Needed: the piece that carries two push rods at the heel of a robot's foot, 600 a year.

- The foot has a cast aluminium lug, 28 mm wide, with a 9 mm cross bore. The piece stays fixed in it.
- On each side sits a ball joint, its centre 21.5 mm from the lug's middle. The ball is 12.7 across and 9 wide, with a 6 mm bore.
- A screw with a 6 mm shank runs through everything and clamps both balls against the piece with about 5 kN.
- The eye round each ball, 20 mm across and 6.75 wide, tilts by up to 21° without touching.
- Each rod pushes or pulls with 1.8 kN. When they oppose each other, they twist the lug with 77 N m.

A bare 6 mm screw in the aluminium could work loose in time: with the rods opposed, the pressure at the lug's edge is 6 × 77 000 / (6 × 28²) = 98 MPa. A 9 mm steel sleeve brings it down to 65 MPa and gives the balls a hard stop.

The length follows from the balls: 2 × (21.5 − 4.5) = 34 mm, so 3 mm stands out on each side. There I neck the ends to 7.2 mm over 1.2 mm, followed by a cone, so that the tilting eyes clear them. The necks bear 5000 / 12.4 = 403 MPa from the clamp, which calls for tempered 42CrMo4.

The middle is 0.03 mm oversize and is pressed into the lug. The bore is reamed to 6 mm, a close fit on the screw. All of it is turned from bar.

CAD program (CadQuery, mm):

```python
"""Heel sleeve."""

import cadquery as cq

PRESS = 0.03


def turned(outline):
    """A turned body."""
    return cq.Workplane("XZ").polyline(outline).close().revolve(360, (0, 0), (0, 1))


FOOT_PIN_X = 21.5
BALL_W = 9
BALL_BORE = 6
HEEL_SLEEVE_D = 9
HEEL_NECK_D, HEEL_NECK_L, HEEL_SPACER_T = 7.2, 1.2, 2.5  # a neck at each end lets the rod ends tilt 23 degrees; the cone behind it ends 2.5 mm from the ball


def heel_sleeve_outline():
    """The heel's bolt clamps both rods' balls against its ends, and it spreads their push over the lug."""
    half = FOOT_PIN_X - BALL_W / 2
    end = [(BALL_BORE / 2, half), (HEEL_NECK_D / 2, half), (HEEL_NECK_D / 2, half - HEEL_NECK_L), ((HEEL_SLEEVE_D + PRESS) / 2, half - HEEL_SPACER_T)]
    return [*end, *((r, -z) for r, z in reversed(end))]


result = turned(heel_sleeve_outline())
```
